At both ends of a motor's hardened 3.175 mm shaft, something fixed to it must stop the rotor's end movement against a bronze bush, through a loose PTFE washer 7 mm across, 0.5 mm thick and with a 3.2 mm hole. Measured inward from the bush's inner face, the stop face belongs at 0.65 mm, within 0.05 mm whatever the tolerances of the other parts on the shaft, and the nearest of these begins at 2.9 mm at one end, where a fixed 9 mm hole surrounds the stop, and 3.2 mm at the other. Two go into each motor, 100,000 a year, to turn at 6,200 rpm in dry rooms and bear the rotor's weight of about 1 N, as its straight gear teeth give no thrust.

The stop face must not depend on the lengths of the parts inboard of it, so this is a plain ring that is pressed along the shaft to a gauge. It is 1.8 mm long, and at the tighter end 2.9 − 0.65 − 1.8 = 0.45 mm stays free behind it for that adjustment. The face then leaves 0.65 − 0.5 = 0.15 mm of play beyond the washer.

The bore is 3.155 mm, at most 0.02 mm tight, and holds without a shoulder or groove in the shaft. I use brass C360, which gives way before the hardened shaft does and cuts cleanly: the ring is drilled, reamed and parted from bar.

An outside diameter of 6 mm backs the washer to within 0.5 mm of its edge and stays 1.5 mm clear of the 9 mm hole. Both ends of the ring are alike, so it cannot be fitted the wrong way round.

CAD program (FreeCAD, mm):

```python
"""Spacer."""

import FreeCAD as App
import Part
from FreeCAD import Vector

TIGHT = 0.02
ROTOR_SHAFT_D = 3.175
SPACER_D = 6
SPACER_L = 1.8
SPACER_BORE = ROTOR_SHAFT_D - TIGHT
outer_d = SPACER_D
inner_d = SPACER_BORE
length = SPACER_L

ring = Part.makeCylinder(outer_d / 2, length)
bore = Part.makeCylinder(inner_d / 2, length + 2, Vector(0, 0, -1))

result = ring.cut(bore)
Part.show(result)
```
